Body of a drone's camera, which tilts between the two arms of a yoke. Datum: pitch axis (x, left positive) at the camera's middle; y rearward, z up, mm.

- **Left:** pitch motor's face at x 16.5, Ø18, three M1.6 threads on an 11 circle, Ø6 pilot; the camera's leads come through its centre. The screws can be driven only from the right.
- **Right:** a Ø3 bearing pin on the axis, from x -13.2 outward. The yoke begins at x -17.
- **Stops:** lugs on the yoke at 8° and 172° up from the rear, radius 8.5 to 12.4, x -17 to -20.5. Travel is 105° down, 45° up.
- **Front:** a lens hood, 28.7 wide, z -12.5 to 7, joins at y -10 with a spigot 2 long.
- **Inside:** sensor board 18 x 13.6 back to y 3; balance weight 22 x 9 x 5 at the rear.
- **Room behind the axis:** to y 14 between z -3 and 4, where the yoke's leads run; to y 15.9 elsewhere, at its screw heads.
- 5 mN m; 5,000 a year.

The camera has to be light and easy to balance, so it is a thin box in PC-ABS, moulded with its front open. One core forms the inside and draws out forward, through the mouth that the hood later closes. The back and the mouth's upper and lower edges are 1.2 mm thick, the mouth's sides 1 mm where they reach below the round cheeks, and the crowned top reaches 2.6 mm.

The sides are round cheeks of Ø26, 2 mm thick and 29 mm apart inside. The left one has a bore for the motor's pilot and leads and three Ø1.9 screw holes. The right one has three Ø3.6 holes in line with them, through which screws and driver pass. The upper one runs on as a groove across the underside of the top, 0.9 mm deep, and leaves 1.6 mm there. All three end in the left cheek's inner face, as flat seats for the screw heads, 0.1 to 0.2 mm deep. The forward core can't form the groove or the seats: three pins from the right must reach across to the left cheek, form them with the holes, and draw out before the core does.

The bearing pin gets a block inside the right cheek, for a longer seat than 2 mm of wall. Its hole is Ø3.25, which leaves room for adhesive, so the pin can settle in line with the motor.

A lug on the right cheek, between 53° and 67°, meets the yoke's lugs after 45° and 105°. At a radius of 11 mm, 5 mN m presses it with only 0.5 N. As the camera tilts up, the box's upper rear edge swings at a radius of 13.95 mm and all but touches the leads in the yoke, so they must be taped back against the yoke's wall.

CAD program (CadQuery, mm):

```python
"""Camera housing. A box between two round cheeks; origin on the pitch axis."""

import math
import cadquery as cq

LEAST_DRAFT = 0.6
BOND = 0.25
SHAFT_D = 3
GIMBAL_PCD = 11
GIMBAL_PILOT = 6
YOKE_T = 2
CAMERA_HALF = 14.5
CHEEK_T = 2
CHEEK_R = 13
CAMERA_TOP = 7
CAMERA_FLOOR = -12.5
HOOD_JOINT = -10
PITCH_LUG, PITCH_LUG_R, PITCH_LUG_L = (53, 67), (9.6, 12.4), 2.7  # degrees up from the camera's back
CAMERA_BACK = 12.5
CAMERA_WALL = 1.2
PITCH_X = CAMERA_HALF + CHEEK_T
IDLER_BOSS = 2


def lean(depth, angle=LEAST_DRAFT):
    return depth * math.tan(math.radians(angle))


def across(x):
    """A workplane that looks along the pitch axis."""
    return cq.Workplane("YZ", origin=(x, 0, 0))


def block(points, radius):
    """A profile across the camera's full width, with its back edges rounded."""
    return (
        across(0)
        .polyline(points)
        .close()
        .extrude(CAMERA_HALF + CHEEK_T / 2, both=True)
        .edges("|X")
        .filter(lambda e: e.Center().y > 1)
        .fillet(radius)
    )


def sector(radii, angles):
    """The corners of a patch between two radii and two angles."""
    (r0, r1), (a0, a1) = radii, (math.radians(a) for a in angles)
    return [(r * math.cos(a), r * math.sin(a)) for r, a in ((r0, a0), (r1, a0), (r1, a1), (r0, a1))]


def camera_room(wall):
    """The inside of the camera's box, which widens toward the hood."""
    length, floor, roof = CAMERA_BACK - wall - HOOD_JOINT, CAMERA_FLOOR + wall, CAMERA_TOP - wall
    return block(
        [
            (HOOD_JOINT - 5, floor - lean(5)),
            (4 - wall / 3, floor + lean(4 - HOOD_JOINT)),
            (CAMERA_BACK - wall, -5 + wall / 2),
            (CAMERA_BACK - wall, roof - lean(length)),
            (HOOD_JOINT - 5, roof + lean(5)),
        ],
        2 - wall,
    )


def screw_holes(x, d, length):
    return across(x).polarArray(GIMBAL_PCD / 2, 180, 360, 3).circle(d / 2).extrude(length)


shell = block(
    [
        (HOOD_JOINT, CAMERA_FLOOR),
        (0, CAMERA_FLOOR - 0.2),
        (4, CAMERA_FLOOR - 0.1),
        (CAMERA_BACK, -5),
        (CAMERA_BACK, CAMERA_TOP + 0.6),
        (0, CAMERA_TOP + 1.3),
        (HOOD_JOINT, CAMERA_TOP),
    ],
    2,
)

# The cheek's inner face leans, for draft
outside = (
    cq.Workplane(cq.Plane(origin=(CAMERA_HALF, -CHEEK_R, 0), xDir=(0, 0, 1), normal=(1, lean(1), 0)))
    .rect(80, 80)
    .extrude(5)
)
cheek = (
    across(CAMERA_HALF - 1)
    .circle(CHEEK_R)
    .extrude(CHEEK_T + 1)
    .faces(">X")
    .edges()
    .chamfer(0.6)
    .union(shell)
    .intersect(outside)
)

# Meets the yoke's pitch stops
lug = across(-CAMERA_HALF - 1).polyline(sector(PITCH_LUG_R, PITCH_LUG)).close().extrude(-(CHEEK_T - 1 + PITCH_LUG_L))

# Holds the idler's pin
boss_l = CAMERA_BACK - 0.5 + 3
boss = (
    cq.Workplane("ZX", origin=(-CAMERA_HALF + (IDLER_BOSS - 1) / 2, -3, 0))
    .rect(5.2, IDLER_BOSS + 1)
    .workplane(offset=boss_l)
    .rect(5.2 + 2 * lean(boss_l), IDLER_BOSS + 1 + 2 * lean(boss_l))
    .loft(ruled=True)
)

part = (
    shell.cut(camera_room(CAMERA_WALL))
    .union(cheek)
    .union(cheek.mirror("YZ"))
    .union(lug)
    .union(boss)
)

# For the pitch motor on the left; for the idler's pin and a driver on the right
result = (
    part.cut(across(PITCH_X).circle((GIMBAL_PILOT + BOND) / 2).extrude(-(YOKE_T + 0.5)))
    .cut(screw_holes(PITCH_X, 1.9, -(YOKE_T + 0.5)))
    .cut(across(-PITCH_X).circle((SHAFT_D + BOND) / 2).extrude(CHEEK_T + IDLER_BOSS + 0.5))
    .cut(screw_holes(-PITCH_X, 3.6, PITCH_X + CAMERA_HALF))
)
```
